- A million a year, two per solar module. It joins a bypass diode's two anode legs to a ribbon tail, at up to 17.45 A, and helps to cool the diode (5.6 W).
- Positions: x, y from the midpoint between the box's two tails; z from the seats it lies on.
- Tail: 8 mm wide, centred on y = 0, rises at x -3.2 and folds flat to x -8.5.
- Diode feet: x -25.0 and -20.0, y -7.65 to -4.85. The diode's live tab ends at y -2.8.
- Posts of 2 mm: (-13.2, -4.75) and (-31.8, -4.75).
- The cathode's terminal, 0.8 mm thick, lies on the same seats. It covers x 4.2 to 15.5 down to y -7.4; its edge lies at y 0.6, but passes the diode at -3.3 and the tail at 5.8.
- Box walls at x -35.3 and 19.3, y ±9.8; silicone potting up to z 13.5.
- Outdoors from -40 °C; about 130 °C while the diode conducts.

The diode's feet and the tail lie at different places across the box, and the cathode's terminal takes much of the floor. The plate has to fit round both.

I stamp it from 0.8 mm copper in a progressive die and tin it for soldering. Beside the diode it is cut back to a strip 3.3 mm wide. That still carries the 2.8 mm feet, and its edge stays 1.7 mm from the live tab. At the other end a pad 5.2 mm wide reaches across to y 4.6, so the tail is soldered over its full 8 mm width. It stops 1.2 mm short of the cathode's terminal.

The long edge is folded up into a fin 11 mm high. With it, the narrow strip has 14.6 x 0.8 = 11.7 mm² for 17.45 A, or 1.5 A/mm². The plate ends at x -4.2, but the fin runs on for 19.7 mm, raised clear of the other terminal, to spread heat farther into the potting.

Two 2.3 mm holes take the posts.

The part in build123d (millimetres):

```python
"""Inner terminal. Here z = 0 lies 3.5 below the seats, so the plate's underside is at TERMINAL_Z."""

from build123d import *

TERMINAL_T, TERMINAL_Z, TERMINAL_Y, TERMINAL_GAP, FIN_Z = 0.8, 3.5, 7.8, 1.2, 14.5
LEAD_PAD_X, LEAD_PAD_Y, TAIL_PAD_X, NECK_X, NECK_Y, DIODE_PAD_X = 15.5, -7.4, 4.2, -10, 5.2, -34.3
POST_XS = (12, -13.2, -31.8)
POST_Y = 4.75
POST_HOLE_D = 2.3
DIODE_X, LAND_W, SPLIT_Y = -22.5, 12.4, 3.9  # the terminals part between the diode's body and its feet
CATHODE_OUTER = 1
POSTS = [(x, y) for x in POST_XS for y in (-POST_Y, POST_Y)]


def folded_strip(middle, thickness, width, radius=None):
    """Strip along a middle line in (x, z); the inside radius is one thickness unless given."""
    with BuildPart() as strip:
        with BuildSketch(Plane.XZ):
            with BuildLine():
                FilletPolyline(*middle, radius=(radius or thickness) + thickness / 2)
            trace(line_width=thickness)
        extrude(amount=width / 2, both=True)
    return strip.part


def terminal_plan(side, cathode):
    """The outer terminal (side 1) reaches past both tails; the cathode's has a land for the diode's whole tab."""
    gap = side * TERMINAL_GAP / 2
    land, step = LAND_W / 2 - cathode * gap, gap - cathode * SPLIT_Y
    end = [(TAIL_PAD_X, LEAD_PAD_Y), (LEAD_PAD_X, LEAD_PAD_Y), (LEAD_PAD_X, TERMINAL_Y)] if side > 0 else [(-TAIL_PAD_X, -TERMINAL_Y)]
    plan = [(DIODE_PAD_X, side * TERMINAL_Y), (DIODE_PAD_X, gap),
            (DIODE_X - land, gap), (DIODE_X - land, step), (DIODE_X + land, step), (DIODE_X + land, gap),
            (NECK_X - gap, gap), (NECK_X - gap, NECK_Y + gap), (side * TAIL_PAD_X, NECK_Y + gap), *end]
    return plan[::side]


side = -1
cathode = CATHODE_OUTER

y, z = side * (TERMINAL_Y + 1.5 * TERMINAL_T), TERMINAL_Z + TERMINAL_T / 2
fold_l, fin_foot = (LEAD_PAD_X if side > 0 else -TAIL_PAD_X) - DIODE_PAD_X, TERMINAL_Z + 3 * TERMINAL_T
fold = folded_strip([(y, FIN_Z), (y, z), (side * (TERMINAL_Y - 1), z)], TERMINAL_T, fold_l)
with BuildPart() as plate:
    with BuildSketch(Plane.XY.offset(TERMINAL_Z)):
        Polygon(*terminal_plan(side, cathode), align=None)
        with Locations(*POSTS):
            Circle(POST_HOLE_D / 2, mode=Mode.SUBTRACT)
    extrude(amount=TERMINAL_T)
    with Locations((DIODE_PAD_X + fold_l / 2, 0)):
        add(fold, rotation=(0, 0, 90))
    with Locations((DIODE_PAD_X, y, fin_foot)):
        Box(LEAD_PAD_X - DIODE_PAD_X, TERMINAL_T, FIN_Z - fin_foot, align=(Align.MIN, Align.CENTER, Align.MIN))

result = plate.part
```
